Wanted: a cover for the open side of a robot's hip or ankle block, where two servos end and the leg's wiring passes. 16 a year, four per robot.

Datum: the block's front pivot axis; y rearward, z toward the knee.

- Side plates 40.4 mm apart inside, with holes for 2.2 mm tapping screws at y = -26, z = 52.
- A cross bar, its face at z = 55, has an M2.5 thread at y = 82.2, on the centre line.
- The servo tails end at z = 52.1. Two plugs of the front servo, up to 10 x 5 mm, pass the cover near y = 0 and y = 26.
- A loom of six leads, 1.6 mm thick, must be tied down near y = 58.
- As the leg folds, a brace sweeps by, 63.5 mm from the pivot axis.

Knocks only. No liquid threadlocker near plastics.

It carries leads and keeps fingers out, so printed ABS is enough. It is printed flat with its lip upward.

The plate is 2 mm thick, 40.4 mm wide and 114.5 mm long, and its inner face lies at z = 55 on the cross bar. One machine screw holds the rear. At the front a lip 5 mm thick and 6 mm high stands between the side plates and takes a tapping screw from each side.

The lower front corner would lie 63.7 mm from the pivot and touch the brace. A 3 mm bevel brings it in to 62.4 mm, which leaves about 1 mm.

Two 12 mm holes pass the plugs, whose diagonal is 11.2 mm. Behind them, two windows of 11 x 36 mm leave a 9 mm spine down the middle. Cable ties go round the spine, so the loom needs no clips.

CAD program (FreeCAD, mm):

```python
"""Block cover. Covers the tails of both servos, with z toward them, against the brief's z; z = 0 is the inner face, at the brief's z = 55.
The holes pass the front servo's two leads."""

import FreeCAD as App
import Part
from FreeCAD import Vector

SHEET = 2.5
CLEAR = {2: 2.2, 2.2: 2.4, 2.5: 2.7, 2.9: 3.2, 3: 3.2, 4: 4.4}  # clearance hole by screw size
PILOT = {2.2: 1.7, 2.9: 2.3}  # for thread-forming screws in ABS
CORNER_R = 2  # inside corners of plates
LARGE_TAB, LARGE_FACE, LARGE_END = 20.2, 26, 49.3
CASE_SCREW = 2.5
CASE_EDGE = 3.8  # from a case screw to the raised middle of the case
HORN_CLEAR = 0.5  # between a horn or crown and the plate beside it
ROLL_FORK_IN = 28  # half the room between the cheeks
ROLL_WEB = 2.5
ROLL_SERVO_Y = ROLL_FORK_IN + SHEET + ROLL_WEB + LARGE_FACE
BAR_T = 6
BAR_H = 9
BAR_SCREW = 2.7
BAR_TOP = CASE_EDGE - HORN_CLEAR
BAR_Y, RAIL_Z = ROLL_SERVO_Y + LARGE_TAB + BAR_T / 2, -LARGE_END - BAR_SCREW
COVER_T, COVER_BEVEL, COVER_REAR, COVER_HOLE, COVER_HOLES = 2, 3, 3.8, 12, (0, 26)
COVER_WINDOW, COVER_WINDOW_AT, COVER_SPINE = (11, 36), 58, 9  # the loom is tied to the spine
COVER_Z = BAR_TOP - BAR_H - LARGE_END
COVER_LIP_Y, COVER_LIP_T, COVER_LIP_H = -26, 5, 2 * (RAIL_Z - COVER_Z)


def span(x0, x1, y0, y1, radius=0):
    """A rectangle between its edges."""
    box = Part.makeBox(x1 - x0, y1 - y0, COVER_T, Vector(x0, y0, -COVER_T))
    if radius:
        upright = [e for e in box.Edges if e.BoundBox.ZLength > COVER_T / 2]
        box = box.makeFillet(radius, upright)
    return box


def discs(d, points):
    return [Part.makeCylinder(d / 2, COVER_T, Vector(x, y, -COVER_T)) for x, y in points]


cover = span(-LARGE_TAB, LARGE_TAB, COVER_LIP_Y - COVER_LIP_T / 2, BAR_Y + COVER_REAR)
openings = discs(COVER_HOLE, [(0, y) for y in COVER_HOLES])
openings += discs(CLEAR[CASE_SCREW], [(0, BAR_Y)])
width, length = COVER_WINDOW
for x in (-(COVER_SPINE + width) / 2, (COVER_SPINE + width) / 2):
    openings.append(span(x - width / 2, x + width / 2,
                         COVER_WINDOW_AT - length / 2, COVER_WINDOW_AT + length / 2, CORNER_R))
cover = cover.cut(openings)

lip = Part.makeBox(2 * LARGE_TAB, COVER_LIP_T, COVER_LIP_H,
                   Vector(-LARGE_TAB, COVER_LIP_Y - COVER_LIP_T / 2, 0))
lip = lip.cut(Part.makeCylinder(PILOT[2.2] / 2, 2 * LARGE_TAB,
                                Vector(-LARGE_TAB, COVER_LIP_Y, COVER_LIP_H / 2), Vector(1, 0, 0)))
cover = cover.fuse(lip).removeSplitter()

corner = Vector(0, COVER_LIP_Y - COVER_LIP_T / 2, -COVER_T)
front = [e for e in cover.Edges if e.CenterOfMass.distanceToPoint(corner) < 0.01]
cover = cover.makeChamfer(COVER_BEVEL, front)  # clears the front brace

result = cover
Part.show(result)
```
